Design the shell of the dry electronics housing on a deep-sea vehicle, six a year. It stands in sea water at 25 MPa with air inside, and takes a chassis disc of 139 mm diameter. Measure from the dome's joint; the cap's joint is at 370 mm. Dome and cap each enter with a spigot of 143.92 mm, 40 mm long, carrying O-rings 26 and 34.5 mm from the joint. Near the joint the spigots widen to 147.8 mm for 12.5 mm. Six radial M5 screws hold the dome, 8 mm from its joint; six axial M6 screws hold the cap on a 163 mm circle. The axis lies 88 mm above a deck. Two clamps, 20 mm wide with a bore of 173 mm, hold the tube at 135 and 335 mm, and a 6 mm peg standing 3 mm proud at the bottom of the first must stop it turning. The screws at both ends are evenly spaced, the nearest 30° from the peg. Technicians open both ends at sea; two M6 jack screws in the cap's rim push it off the tube's end face, midway between its holes.

External pressure asks for a thick, plain ring, so the tube is turned from thick 6061-T6 tube, one end at a time, and anodised. It is 176 mm outside and 140 mm inside.

The clamps lie in grooves 1.5 mm deep and 21 mm wide, which fix the tube lengthwise. The groove at 335 mm lies over the cap's seat and is the weakest ring: 2 × 25 × 86.5² / (86.5² − 72²) = 163 MPa, against about 275 MPa yield. The blind peg hole, 3.5 mm deep, sits in the other groove, where the wall is thicker.

O-rings must not drag over screw holes. Each mouth is therefore 148 mm wide for 13 mm, and a 15° cone then squeezes the rings into the 144 mm seat. The M6 threads end before the clamp groove begins. A 3 mm step at the dome's joint gives a lever its hold. The dome's two lowest screws point 30° from straight down, where the deck leaves only 88 / cos 30° − 88 = 13.6 mm outside the tube, too little for a hexagon key. The tube must therefore be lifted out of its clamps before the dome is opened; the cap opens in place.

CAD program (CadQuery, mm):

```python
"""Pod tube. z runs to port from the dome's joint to the cap's; x points up, away from the deck."""

import cadquery as cq

SIDES = (-1, 1)  # starboard, port
PITCH = {3: 0.5, 4: 0.7, 5: 0.8, 6: 1, 8: 1.25, 10: 1.5, 12: 1.5, 16: 1.5, 20: 1.5, 28: 1.5}
CLEARANCE = {3: 3.4, 4: 4.5, 5: 5.5, 6: 6.6, 8: 9, 10: 11}
PLATE = 20
POD_Y = -235
POD_R = 88
POD_SEAT = 72
POD_L = 370
POD_SPIGOT = 40
POD_SCREW_Z = 8
POD_SCREW_R = 81.5
POD_MOUTH, POD_MOUTH_L, POD_CONE = 74, 13, 7.5  # the O-rings pass the screw holes untouched, and a 15 degree cone squeezes them
STRAP_Y = 100
POD_GROOVE = POD_R - 1.5
POD_GROOVES, POD_PEG_OUT = [s * STRAP_Y - POD_Y for s in SIDES], 3


def tap(m, depth, origin):
    """A cutter for a blind tapped hole down from origin, with a drill's point."""
    d = round(m - PITCH[m] + 0.01, 1)
    drilled = depth + 2 * PITCH[m]
    return (
        cq.Workplane("XZ", origin=origin)
        .polyline([(0, 0), (m / 2, 0), (m / 2, -depth), (d / 2, -depth), (d / 2, -drilled), (0, -drilled - 0.3 * d)])
        .close()
        .revolve(360, (0, 0, 0), (0, 1, 0))
    )


def drill(d, depth, origin):
    """A cutter for a blind hole along x from origin that ends in a drill's point."""
    return (
        cq.Workplane("XZ", origin=origin)
        .polyline([(0, 0), (0, d / 2), (depth, d / 2), (depth + 0.3 * d, 0)])
        .close()
        .revolve(360, (0, 0, 0), (1, 0, 0))
    )


DOME_SCREWS = range(30, 360, 60)
CAP_SCREWS = range(30, 360, 60)

mouth = [
    (POD_MOUTH + 1, 0),
    (POD_MOUTH, 1),
    (POD_MOUTH, POD_MOUTH_L),
    (POD_SEAT, POD_MOUTH_L + POD_CONE),
    (POD_SEAT, POD_SPIGOT + 2),
    (70, POD_SPIGOT + 4),
]
profile = [
    *reversed(mouth),
    (POD_R - 3, 0),  # a groove to lever the dome off
    (POD_R - 3, 2.5),
    (POD_R, 2.5),
    (POD_R, POD_L - 0.5),
    (POD_R - 0.5, POD_L),
    *[(r, POD_L - z) for r, z in mouth],
]
tube = cq.Workplane("XZ").polyline(profile).close().revolve(360, (0, 0, 0), (0, 1, 0))

dome_screw = (
    cq.Workplane("YZ", origin=(POD_R - 18, 0, POD_SCREW_Z))
    .circle(CLEARANCE[5] / 2)
    .extrude(18)
)
for angle in DOME_SCREWS:
    tube = tube.cut(dome_screw.rotate((0, 0, 0), (0, 0, 1), angle))

cap_screw = tap(6, 17, (POD_SCREW_R, 0, POD_L))
for angle in CAP_SCREWS:
    tube = tube.cut(cap_screw.rotate((0, 0, 0), (0, 0, 1), angle))

for z in POD_GROOVES:  # for saddles and straps
    tube = tube.cut(
        cq.Workplane("XY", origin=(0, 0, z - (PLATE + 1) / 2))
        .circle(POD_R + 1)
        .circle(POD_GROOVE)
        .extrude(PLATE + 1)
    )

# for the peg that keeps it from turning
tube = tube.cut(drill(6.5, POD_PEG_OUT + 0.5, (-POD_GROOVE, 0, POD_GROOVES[0])))

result = tube
```
